The loose half of a clamp that closes round a rubber bung full of cables, on a robot that turns. The other half is fixed. The joint between them is a plane through the cables' axis.

Requirements, from the axis and the bung's lower face:

- Squeeze the bung from Ø47 to Ø44 over its 16 mm length, and hold it against pulls both ways.
- The bung has a notch opposite the joint, 4 mm wide and reaching in to 20 mm from the axis. Use it to stop the bung turning.
- Leave Ø37 free for the leads.
- Stay above the fixed half's ring, Ø58 outside, which runs on under the loose half. Its top is 3 mm below the bung's lower face.
- Two M5 × 25 screws, 61 mm apart and 8 mm up, join the halves. The fixed half is 9 mm thick there, with 4.7 mm nuts behind.
- It comes off from the side without disturbing the cables.
- 600 a year, with no mould.

There is to be no mould, so the piece is sintered from PA12 powder. Lips, rib and screw holes then need no tool at all.

The piece is half a collar, Ø58 outside. Its seat is Ø44, which leaves a 7 mm wall. A 3 mm lip at each end closes in to Ø40, so the bung cannot slide either way and the leads still pass. A round rib of 3.8 mm stands in the seat opposite the joint and enters the bung's notch.

The ears are 9 mm thick, like those they meet. The two ears and a nut make 22.7 mm, so an M5 × 25 goes right through the nut. The collar is cut back to Ø12 round each screw, so that the head sits flat and a key can reach it.

The part in build123d (millimetres):

```python
"""Cable clamp. The cables' axis is z, and z = 0 lies 11 mm below the bung's lower face."""

import math
from functools import cache
from typing import NamedTuple
from build123d import *

LEAD_IN = 0.5
DRILL_POINT = 140
PITCH = {3: 0.5, 4: 0.7, 5: 0.8, 6: 1, 8: 1.25, 10: 1.5, 12: 1.75, 16: 2}
TAP_DRILL = {3: 2.5, 4: 3.3, 5: 4.2, 6: 5, 8: 6.8, 10: 8.5, 12: 10.2, 16: 14}
CLEAR = {3: 3.4, 4: 4.5, 5: 5.5, 6: 6.6, 8: 9, 10: 11, 12: 13.5, 16: 17.5}


class Cut(NamedTuple):
    """Like round features that open on one face, whose normal points at the tool."""

    kind: str  # drill, tap, ream, pocket (flat floor) or seat (bored to H7, with a lead-in)
    face: Plane
    at: list
    d: float
    depth: float
    over: float = 0  # metal above the face that is cleared too
    fine: float = 0  # a thread's pitch, where it isn't the coarse one
    sink: float = 0  # the mouth of a drilled hole's 90 degree countersink
    point: float = DRILL_POINT

    @property
    def pitch(self):
        return self.fine or PITCH[self.d]

    @property
    def core(self):
        return self.d - self.fine if self.fine else TAP_DRILL[self.d]


def tool_shape(cut):
    """What one feature of a cut takes away, as (radius, height) points."""
    r, top, z = cut.d / 2, cut.over, -cut.depth
    point = lambda d, z: [(d / 2, z), (0, z - d / 2 / math.tan(math.radians(cut.point / 2)))]
    mouth = [(0, top), (r + LEAD_IN, top), *([(r + LEAD_IN, 0)] if top else []), (r, -LEAD_IN)]
    if cut.kind == "drill":
        return [(0, top), *([(cut.sink / 2, 0), (r, r - cut.sink / 2)] if cut.sink else [(r, top)]), *point(cut.d, z)]
    if cut.kind == "tap":
        return [(0, top), (r, top), (r, z), (cut.core / 2, z), *point(cut.core, z - 2 * cut.pitch)]
    if cut.kind == "ream":
        return [*mouth, *point(cut.d, z - 1)]
    return [*(mouth if cut.kind == "seat" else [(0, top), (r, top)]), (r, z), (0, z)]


def turned(points, axis=Plane.XY):
    """A round solid about a plane's normal, from (radius, height) points; a third number rounds that corner."""
    return Solid.revolve(Plane(axis.origin, axis.x_dir, -axis.y_dir) * outline(points), 360, Axis(axis.origin, axis.z_dir))


def outline(points):
    """A face through (x, y) points; a third number rounds that corner."""
    face = Face(Wire.make_polygon([p[:2] for p in points]))
    for x, y, r in [p for p in points if len(p) == 3]:
        face = face.fillet_2d(r, [face.vertices().sort_by_distance((x, y, 0))[0]])
    return face if face.normal_at().Z > 0 else -face


def machine(*cuts):
    """Takes the cuts out of the part that is being built."""
    add([turned(tool_shape(cut)).moved(place) for cut in cuts for place in places(cut)], mode=Mode.SUBTRACT)


def places(cut, lift=0.0):
    """Where the features of a cut lie; lift is along the face's normal."""
    return [cut.face.location * Pos(u, v, lift) for u, v in cut.at]


def circle(pcd, count, start=0.0, about=(0, 0)):
    turns = [math.radians(start + 360 * k / count) for k in range(count)]
    return [(about[0] + pcd / 2 * math.cos(t), about[1] + pcd / 2 * math.sin(t)) for t in turns]


def up(z, plane=Plane.XY):
    return plane.offset(z)


def rod(d, z0, z1, at=(0, 0), axis=Plane.XY):
    return Solid.make_cylinder(d / 2, z1 - z0, Plane(axis.from_local_coords((*at, z0)), axis.x_dir, axis.z_dir))


TUBE_BORE = 40
BUNG_T = 16
BUNG_SEAT = 44
BUNG_KEY = 4
GUIDE_D = 58
GUIDE_SHELF = (8, 11)
CLAMP_TOP, CLAMP_EARS = GUIDE_SHELF[1] + BUNG_T + 3, (18, 72)
CLAMP_HOLES = Cut("drill", Plane((CLAMP_EARS[0] / 2, 0, GUIDE_SHELF[1] + BUNG_T / 2), (0, 1, 0), (1, 0, 0)), circle(61, 2), CLEAR[5], CLAMP_EARS[0])


@cache
def clamp_half():
    """Half of the collar round a bung, with its lips, rib and ears."""
    (low, high), seat, lip = GUIDE_SHELF, BUNG_SEAT / 2, TUBE_BORE / 2
    with BuildPart() as half:
        with BuildSketch(up(low)):
            Circle(GUIDE_D / 2)
            RectangleRounded(*CLAMP_EARS, 2)
        extrude(amount=CLAMP_TOP - low)
        add([rod(2 * lip, low, CLAMP_TOP), rod(2 * seat, high, high + BUNG_T)], mode=Mode.SUBTRACT)
        add(rod(BUNG_KEY - 0.2, high, high + BUNG_T, (seat, 0)))
        machine(CLAMP_HOLES, CLAMP_HOLES._replace(kind="pocket", d=12, depth=0, over=GUIDE_D / 2))
        split(bisect_by=Plane.YZ)
    return half.part


result = clamp_half()
```
